Hold down the thumb's drive in the palm of a prosthetic hand, and keep a slack 0.8 mm cord on its spool. Origin on the shaft axis at the gearbox front: Z along the shaft, Y out of the hand's back, X toward the wrist.

The motor, 12 mm wide, lies from Z −24 to 0, its top level with the palm's bed at Y 5. The spool's 12.6 mm cup runs from Z 1.2 to 6.6, its 9 mm flange from 8.4 to 9.2. A 7 mm bearing bush, bonded into the palm, lies at Z 11.4 to 14.4. The palm's trough round the drive is open to the back, and 9.6 mm wide at the flange.

The cord leaves toward −X, 8° upward, with up to 98 N, for a 5.6 mm roller at X −8.2, Y 3.3, Z 10. Beyond X −4.8, from Z 4.3 to 15, the palm stands up to Y 6.6. Beyond X −11.5 it stands up to Y 13.5, with a 7.2 mm round recess over the insert. M2 inserts sit at X ±9.2, Z −6.5. A 4.5 mm screw head at X 9.3, Z −13.5 must stay reachable. One per hand, 100 hands a year.

The cord pulls mostly sideways, into the palm. Only 98 N × sin 8° = 14 N of its pull lifts the drive. Half of that comes on the bush, 19 mm from the screws, where the bond holds it and not the plate. On its 3.5 mm drum the cord also twists the motor, by 98 N × 2.15 mm = 0.21 N m, which lifts the edge toward the wrist with up to 0.21 N m / 12 mm = 18 N. The plate is left with 7 + 18 = 25 N, close to its screws, so a 2.2 mm nylon plate with two M2 countersunk screws is enough.

The plate is 36.4 mm long and 13.2 wide, and reaches from the motor to the bush. A lug on each side reaches the inserts. The spool's cup stands 1.3 mm above the bed, so the plate has a 7 mm wide window over it.

Two features hang from the underside. A pad 1.5 mm deep presses the bush into its seat. A saddle closes round the flange with 0.3 mm of clearance, less than half the cord, so that a slack turn cannot slip past. It is 10.4 mm wide and reaches down to Y 0.2 on both sides. If it ended at Y 3, a corner 1.0 mm wide would stay open between flange and trough. A deeper saddle alone is not enough: in a 9.6 mm trough it would run out to a thin edge near Y 2.3 and still leave 0.7 mm, through which a soft braid can be squeezed. So the palm's designer is asked, before palm and clamp are made, to widen the trough at the flange, from Z 7 to 11.2, to 10.8 mm from Y 0 up, through the raised part too. The clamp does not go into the narrower trough. The cut round the palm's raised part ends at X −5.2 beside the saddle.

The cord leaves through an opening in the saddle's −X side. This ends at Z 8.4, where the flange begins; if it were as long as the roller's way, it would leave 1.6 mm between flange and roller. It is open below, because the cord already runs to its roller when the clamp comes down over it. The roller is in place before the clamp and reaches only to X −5.4, 0.2 mm clear of the saddle. The saddle's edges are 0.4 mm thin, and must be looked at on the first print.

One corner is cut back round the palm's raised part, and a shallow notch clears the screw head.

With its pad, saddle and window, the shape suits powder printing in PA12; no tool would pay at 100 a year.

The part in build123d (millimetres):

```python
"""Thumb motor clamp, drawn where it sits in the hand.

The brief's origin lies at (6.5, -7, 164) here; its X is -Z here, its Y is Y, and its Z is X.
"""

import functools
from collections import namedtuple
from build123d import *

Limb = namedtuple("Limb", "at lean rows")
PIN_Y = -3.5  # plane of the finger pins; the little finger stands further forward
FINGERS = {  # each stands on its knuckle pin; the last row is its tip
    "Index": Limb((33.5, PIN_Y, 241.5), 0, (
        (-24, -7, 5, -5, 12, 2.2), (-10, -9, 8, -7, 14, 2.3), (0, -9, 8, -7, 12, 2.3), (10, -8, 8, -6.5, 10.5, 2.3), (26, -8, 8.5, -6, 10, 2.3),
        (38, -7.5, 8, -5.5, 9, 2.3), (48, -7.5, 8, -5, 8.5, 2.3), (59, -7, 8, -5.5, 7.5, 2.2), (70, -7, 7.5, -5, 6.5, 2.1))),
    "Middle": Limb((10, PIN_Y, 239.5), 0, (
        (-22, -7, 7, -6, 14, 2.2), (-8, -9, 9, -8, 15, 2.3), (0, -9, 8.5, -8, 13.5, 2.3), (11, -8.5, 7.5, -7.5, 11, 2.3), (23, -8, 8.5, -7.5, 10.5, 2.3),
        (34, -7, 10, -7, 10.5, 2.3), (46, -6.5, 11, -6.5, 9.5, 2.3), (62, -5.5, 11, -6, 9, 2.3), (76, -5.5, 11, -6, 7.5, 2.2), (88, -4.5, 10, -5, 6.5, 2.1))),
    "Ring": Limb((-11.5, PIN_Y, 240.5), 0, (
        (-22, -7, 7, -6, 14, 2.2), (-8, -8, 9, -7, 14, 2.3), (0, -7.5, 8.5, -7, 12.5, 2.3), (9, -7.5, 7.5, -7, 10.5, 2.3), (22, -9.5, 7.5, -6.5, 10, 2.3),
        (32, -10, 6, -6, 9.5, 2.3), (43, -10.5, 4.5, -5.5, 8.5, 2.3), (56, -11, 3.5, -5, 8.5, 2.3), (67, -11.5, 2, -5.5, 7, 2.2), (77.5, -11, 1, -4.5, 6, 2.1))),
    "Little": Limb((-34, PIN_Y - 2, 233), 0, (
        (-22, -4, 7, -2, 12, 2.2), (-10, -7.5, 8, -4.5, 14, 2.3), (0, -8, 7.5, -5, 11.5, 2.3), (8, -8, 7, -5.5, 9.5, 2.3), (17, -8.5, 6.5, -5, 9, 2.3),
        (27, -8, 5.5, -5, 8, 2.3), (35, -8, 5, -5, 7.5, 2.3), (44, -9, 4.5, -5, 6.5, 2.2), (54.5, -9, 5, -4.5, 6, 2.1))),
}
FIT = 0.2  # play on each side where a print takes another piece
MOTOR_H = 10
GEARS = 9
CAN = 15
MOTOR_PITCH, MOTOR_Y, MOTOR_Z = 14.5, 1.5, 201.5
THUMB_MOTOR = (6.5, -7, 164)
DRIVES = {finger: Location(((1.5 - k) * MOTOR_PITCH, MOTOR_Y, MOTOR_Z)) for k, finger in enumerate(FINGERS)} | {"Thumb": Location(THUMB_MOTOR, (0, 90, 0))}
SIDES = {"Index": 1, "Middle": 1, "Ring": -1, "Little": -1, "Thumb": -1}  # to which the cord leaves each spool, along the drive's X
THUMB_BED_Y = THUMB_MOTOR[1] + MOTOR_H / 2
BED_END, BED_WALL = -GEARS - CAN - 2, 0.9
SPOOL_FROM = 1.2
FLANGE = 9
DRUM_Z, DRUM_W = 7.5, 1.8
KEEPER_GAP = 0.3  # less than half the 0.8 mm cord
KEEPER_Z = 7
SADDLE_Y, SADDLE_EDGE = 0.2, 0.4  # how far down the saddle reaches, and its thickness there
CUP = 12.6
CUP_THREAD = 11
CLUTCH_NUT = (5, CUP_THREAD, 2)
DISC_FITTED = 0.55
DISC_Z = SPOOL_FROM + CLUTCH_NUT[2]
PLATE_Z = DISC_Z + 2 * DISC_FITTED
BUSH = (4, 7, 3)
BUSH_Z = 11.4
POT_Z = 15.8
STUB_FLAT_Z = POT_Z - 0.8
ROLLER_SLOT = 2.7
POSTS = {**dict.fromkeys(FINGERS, (MOTOR_PITCH / 2, -3, MOTOR_H / 2)), "Thumb": (8.2, 3.3, 6.6)}  # x, the roller's y, and the roof's top
CLAMP_T = 2.2
CLEAR = {2: 2.4, 3: 3.4}
SUNK_HEAD = {2: 4.48, 3: 6.72}
GRIP, BOSS = 2.2, 6.8
FROM_BACK = (-90, 0, 0)
PANEL_SITES = [Location(p, FROM_BACK) for p in ((-23.7, -10.2, 172.4), (-7, -13, 154.7))]  # beside the drives, in reach from the back
THUMB_CLAMP_SITES = [Location((0, THUMB_BED_Y, THUMB_MOTOR[2] + z), FROM_BACK) for z in (-9.2, 9.2)]


def at(place, *point):
    return (place * Pos(*point)).position


def block(x0, x1, y0, y1, z0, z1):
    return Solid.make_box(abs(x1 - x0), y1 - y0, z1 - z0, Plane((min(x0, x1), y0, z0)))


def rod(d, start, end, past=0.0):
    start, end = Vector(start), Vector(end)
    along = (end - start).normalized()
    return Solid.make_cylinder(d / 2, (end - start).length + 2 * past, Plane(start - along * past, z_dir=along))


def post(site, d, z0, z1):
    return rod(d, at(site, 0, 0, z0), at(site, 0, 0, z1))


@functools.cache
def sunk_hole(m, grip, well):
    """Clearance hole, ISO 10642 countersink and the well above it."""
    r, head = CLEAR[m] / 2, SUNK_HEAD[m] / 2
    with BuildPart() as hole:
        with BuildSketch(Plane.XZ):
            Polygon((0, -0.1), (r, -0.1), (r, grip - head + r), (head + 0.1, grip + 0.1), (head + 0.1, grip + well), (0, grip + well), align=None)
        revolve(axis=Axis.Z)
    return hole.part


def cord_way(digit):
    """The cord's way through the saddle to its roller. It ends where the flange begins, and is open below, as the clamp comes down over the cord."""
    x, y, _ = POSTS[digit]
    return DRIVES[digit] * block(0, SIDES[digit] * x, 0, y + ROLLER_SLOT / 2, KEEPER_Z - FIT, DRUM_Z + DRUM_W / 2)


def thumb_roof(gap):
    """The roof over the roller beside the thumb's spool stands above the bed."""
    return DRIVES["Thumb"] * block(THUMB_MOTOR[2] - MOTOR_Z - BED_END, gap - FLANGE / 2 - KEEPER_GAP, 0, POSTS["Thumb"][2] + 5 * gap, PLATE_Z - gap, STUB_FLAT_Z + gap)


def spool_saddle(digit):
    """Closes the palm's trough round the spool's flange. The trough must be widened there, by the saddle's edges and their play."""
    half = FLANGE / 2 + KEEPER_GAP + SADDLE_EDGE
    return DRIVES[digit] * block(-half, half, SADDLE_Y, MOTOR_H / 2 + CLAMP_T, KEEPER_Z, BUSH_Z - 2 * FIT)


def spool_room(digit):
    place = DRIVES[digit]
    return [place * block(-3.5, 3.5, 0, MOTOR_H, BED_WALL, KEEPER_Z), post(place, CUP + 2 * KEEPER_GAP + FIT, BED_WALL, KEEPER_Z),
            post(place, FLANGE + 2 * KEEPER_GAP, KEEPER_Z, BUSH_Z - FIT)]


def bush_pad(digit):
    return DRIVES[digit] * block(-2.5, 2.5, BUSH[1] / 2, MOTOR_H / 2, BUSH_Z + FIT, BUSH_Z + BUSH[2] - FIT)


x, _, z = THUMB_MOTOR
with BuildPart() as clamp:
    with BuildSketch(Plane.XZ.offset(-THUMB_BED_Y)):
        with Locations((x - GEARS - CAN + 2, z - 7)):
            RectangleRounded(GEARS + CAN - 2 + BUSH_Z + BUSH[2], 13.2, 1, align=Align.MIN)
        with Locations((PANEL_SITES[1].position.X, PANEL_SITES[1].position.Z)):
            Circle(SUNK_HEAD[2] / 2 + 2 * FIT, mode=Mode.SUBTRACT)
        with Locations((0, z)):
            SlotCenterToCenter((THUMB_CLAMP_SITES[1].position - THUMB_CLAMP_SITES[0].position).length, BOSS - 2 * FIT, 90)
    extrude(amount=-CLAMP_T)
    add(thumb_roof(FIT), mode=Mode.SUBTRACT)  # before the saddle, which stays whole beside the roof
    add([bush_pad("Thumb"), spool_saddle("Thumb")])
    add([*spool_room("Thumb"), cord_way("Thumb")], mode=Mode.SUBTRACT)
    add([site * sunk_hole(2, GRIP, 1) for site in THUMB_CLAMP_SITES], mode=Mode.SUBTRACT)

result = clamp.part
```
